- Turns a steering servo's motion into the push and pull of two tie rods.
- Datum: servo's axis, y toward the tie rods.
- Servo horn above it: 34 across, four M5 threads on a 22 circle at 45°. It gives 30 N m, 60 at peak.
- Tie rod balls below it at (±16, 80), each on an M6 bolt.
- Axle housing 1 mm below it, with a flat top from y −41 to 41: nothing may stand out of the crank's underside there.
- Working swing: 27.6° each way. The crank passes through a window in a steel plate that lies from y 41 to 45. The window is 75 wide and 11 high, and its ends must stop the crank about half a degree later.
- Kerb blows come back through the rods and must not shift the steering's centre.
- Splash and grit; 200 a year.

A flat plate is enough: S235, 6 mm thick, laser-cut, drilled and zinc plated. It leaves 5 mm of the window's height free.

The window sets the tongue's width. At 28° the edge must meet the window's end, 37.5 mm out, at the plate's far face: 37.5 × cos 28° − 45 × sin 28° = 12 mm. So the tongue is 24 mm wide, and its straight edges are the stops. Beyond the window it widens to a head of 50 × 18 mm for the two 6.6 mm ball holes.

At 60 N m the rods pull with 60 / 0.08 = 750 N. Near the horn that bends the tongue with about 39 N m over 6 × 24² / 6 = 576 mm³, or 68 MPa.

The horn's screws are countersunk from below, so their heads clear the axle housing. Their cones centre the plate, so a blow can't slip it within clearance holes and put the wheels out of line.

The part in CadQuery (millimetres):

```python
"""Steering crank."""

import cadquery as cq

CRANK_BALL = (16, 80)
CRANK_T = 6
CRANK_HALF = 12
HORN_D = 34
HORN_PCD = 22
CLEAR = {3: 3.4, 4: 4.5, 5: 5.5, 6: 6.6, 8: 9}


def both_sides(corners):
    """Corners of one half, and the same mirrored in x."""
    return [*corners, *((-x, y) for x, y in reversed(corners))]


x, y = CRANK_BALL
corners = both_sides([
    (HORN_D / 2, -HORN_D / 2),
    (HORN_D / 2, 14),
    (CRANK_HALF, 26),
    (CRANK_HALF, y - 16),
    (x + 9, y - 9),
    (x + 9, y + 9),
])

# A tongue with the two tie rod holes in its head.
crank = (
    cq.Workplane("XY")
    .polyline(corners)
    .close()
    .extrude(CRANK_T)
    .edges("|Z")
    .filter(lambda e: e.Center().y < 30)
    .fillet(12)
    .edges("|Z")
    .filter(lambda e: abs(e.Center().y - (y - 16)) < 0.01)
    .fillet(6)
    .edges("|Z")
    .filter(lambda e: e.Center().y > y - 10)
    .fillet(8)
    .faces(">Z")
    .workplane(origin=(0, 0, 0))
    .pushPoints([(x, y), (-x, y)])
    .hole(CLEAR[6])
)

# Clearance holes for ISO 10642 heads.
crank = (
    crank.faces("<Z")
    .workplane(origin=(0, 0, 0))
    .polarArray(HORN_PCD / 2, 45, 360, 4)
    .cskHole(CLEAR[5], 2.24 * 5, 90)
)

result = crank
```
